- Keeps spray and wash water out of a drone's electronics bay, where the battery socket comes up through the roof.
- Datum: the socket's centre, seen from above.
- The socket's raised part is 60 x 22 mm with 3 mm corners, and passes through the roof.
- Round it the socket has a flat shoulder, 72 x 36 mm overall.
- The roof's window is 63 x 25 mm. Its underside is 2.5 mm above the shoulder.
- The socket stands on the frame, held down by screws in rubber bushes, and floats by 1 mm to every side to find the battery's plug. The seal must follow and hardly resist.
- The roof comes off for service and goes back on without fresh sealant.
- One per drone, 400 a year.

A floating socket needs a soft seal, and a roof that comes off needs one that recovers. Closed-cell foam does both and soaks up no water. A flat ring of it is punched from sheet with a steel-rule die, which is cheap enough for 400 a year.

The sheet is 4 mm thick and the gap 2.5 mm, so it is squeezed by 38%. The socket can't sink, so only tolerances can widen the gap; at 3.5 mm the foam is still squeezed by 13%, and presses.

The inner edge follows the socket's raised part, 60 x 22 mm, which locates the ring. It is 6 mm wide, so it measures 72 x 34 mm outside and stays on the shoulder. The roof covers about 4.5 mm of that width, and 3.5 mm when the socket has moved 1 mm sideways. The outer corners have a 9 mm radius, concentric with the inner ones, so the width is the same all round.

The model, in OpenSCAD:

```openscad
// Inlet gasket. Foam, squeezed between the battery socket (the inlet) and the roof.
//
// The socket's centre is at x = 0, y = -211, and its shoulder at z = 0. Drawn 4 mm thick, as when free.

$fn = 96;

INLET_Y = -211;
INLET_BOSS = [60, 22];
INLET_BOSS_R = 3;
INLET_SEAL_W = 6;
INLET_SEAL_T = 4;

eps = 0.01;

// The boss's outline, moved outward by grow, with concentric corners.
module inlet_boss(grow = 0) {
    translate([0, INLET_Y])
        offset(r = INLET_BOSS_R + grow)
            square([INLET_BOSS[0] - 2 * INLET_BOSS_R, INLET_BOSS[1] - 2 * INLET_BOSS_R], center = true);
}

module gasket() {
    difference() {
        linear_extrude(height = INLET_SEAL_T)
            inlet_boss(INLET_SEAL_W);
        translate([0, 0, -eps])
            linear_extrude(height = INLET_SEAL_T + 2 * eps)
                inlet_boss();
    }
}

gasket();
```
